- This bracket straddles a servo in its cradle and carries a robot's shin or shoulder from both ends of the joint axis.
- Datum: the middle of the outer mounting face.
- The joint axis runs parallel to that face, 32 mm from it and 22 mm to one side.
- Along the axis, the servo disc's face lies 26 mm to one side of the datum, and the idler's bearing reaches from 25 to 29 mm on the other. The disc takes four M3 on a 14 mm circle. The idler is a flanged bearing, 8 mm outside and 4 mm wide, fitted by hand from outside; its flange, 0.9 mm thick, is outermost. Either end may be the driven one.
- The mounting face bolts to a disc or another bracket, with four M3 on 14 mm and an 8 mm centre hole.
- The cradle's near end sweeps a radius of 24 mm round the axis.
- Load: 2.0 N m about the axis at stall, and 26 N across it.
- 1,200 a year, used indoors.

The axis must be held at both ends and lies to one side of the mounting face. A U with leaning cheeks does this in one piece, with two bends. It is laser-cut from 2 mm 5052-H32 and measures 56 mm outside, for 52 mm inside.

Each cheek is a strip 25 mm wide. On its centre line it rises 10 mm, then leans 45 degrees to the axis: 22 mm across and 22 mm up. The web's inner face lies 30 mm from the axis, so the 24 mm sweep clears it.

Stall torque passes from the driven cheek into the web and twists it. Beside the web's outer screw hole 21.8 mm remains: 3 x 2000 / (21.8 x 2²) = 69 MPa of shear, which the alloy bears.

Both cheeks have the same holes, so either can be driven. Their centre holes are reamed together after bending, to 8.03 mm, which keeps them in line and lets the bearing slip in. A 0.3 mm chamfer outside guides it.

The part in OpenSCAD (millimetres):

```openscad
// Slanted U.

$fn = 96;
eps = 0.01;

T = 2;
BEND_R = 2;
WIDTH = 25;  // of the web and the cheeks
PILOT = 8;
PATTERN_R = 7;
M3_HOLE = 3.2;
SEAT = PILOT + 0.03;  // in the cheeks of the U brackets: reamed for the bearing to slip in by hand
LEAD_IN = 0.3;
SPAN = 56;
SLANT = 32;
SLANT_SIDE = 22;
SLANT_ANGLE = 45;
CHEEK_HOLES = [18, 35];
WEB_HOLE = 21;

// The disc pattern: a centre hole and four M3 holes on a 14 mm circle.
module pattern(centre = PILOT, turn = 0) {
    circle(d = centre);
    for (a = [0:90:270])
        rotate(turn + a) translate([PATTERN_R, 0]) circle(d = M3_HOLE);
}

// A rectangle with its two lower corners rounded.
module trough(width, height, r) {
    hull() {
        for (x = [r, width - r])
            translate([x, r]) circle(r);
        translate([0, height - 1]) square([width, 1]);
    }
}

// Section of a channel: its outside lies on y = 0 and its first leg on x = 0.
module bent_section(width, height) {
    difference() {
        trough(width, height, BEND_R + T);
        translate([T, T]) trough(width - 2 * T, height, BEND_R);
    }
}

// A U bracket's cheek, seen along its axis; the web lies on y = 0.
module cheek(reach, side) {
    along = [sin(SLANT_ANGLE), cos(SLANT_ANGLE)];
    axis = [side, reach];
    half = WIDTH / 2;
    across = [along.y, -along.x] * half;
    knee = reach - side * along.y / along.x;
    mitre = half * tan(SLANT_ANGLE / 2);

    difference() {
        union() {
            polygon([
                [-half, 0], [half, 0], [half, knee - mitre],
                axis + across, axis - across, [-half, knee + mitre]
            ]);
            translate(axis) circle(half);
        }
        translate(axis) pattern(SEAT, SLANT_ANGLE);
        for (d = CHEEK_HOLES)
            if (d < reach - 10)
                translate(axis - along * d) circle(d = M3_HOLE);
    }
}

// Chamfer of a seat's rim, which lies on z = 0 and opens upwards.
module lead_in() {
    translate([0, 0, -LEAD_IN - eps])
        cylinder(h = LEAD_IN + 2 * eps, r1 = SEAT / 2 - eps, r2 = SEAT / 2 + LEAD_IN + eps);
}

module bracket(reach, side) {
    difference() {
        intersection() {
            translate([-SPAN / 2, 0, 0])
                rotate([90, 0, 0])
                    linear_extrude(4 * WIDTH, center = true)
                        bent_section(SPAN, reach + WIDTH);
            rotate([90, 0, 90])
                linear_extrude(2 * SPAN, center = true)
                    cheek(reach, side);
        }
        translate([0, 0, -eps])
            linear_extrude(T + 2 * eps) {
                pattern();
                for (x = [-WEB_HOLE, WEB_HOLE])
                    translate([x, 0]) circle(d = M3_HOLE);
            }
        for (s = [-1, 1])
            translate([s * SPAN / 2, side, reach])
                rotate([0, s * 90, 0]) lead_in();
    }
}

bracket(SLANT, SLANT_SIDE);
```
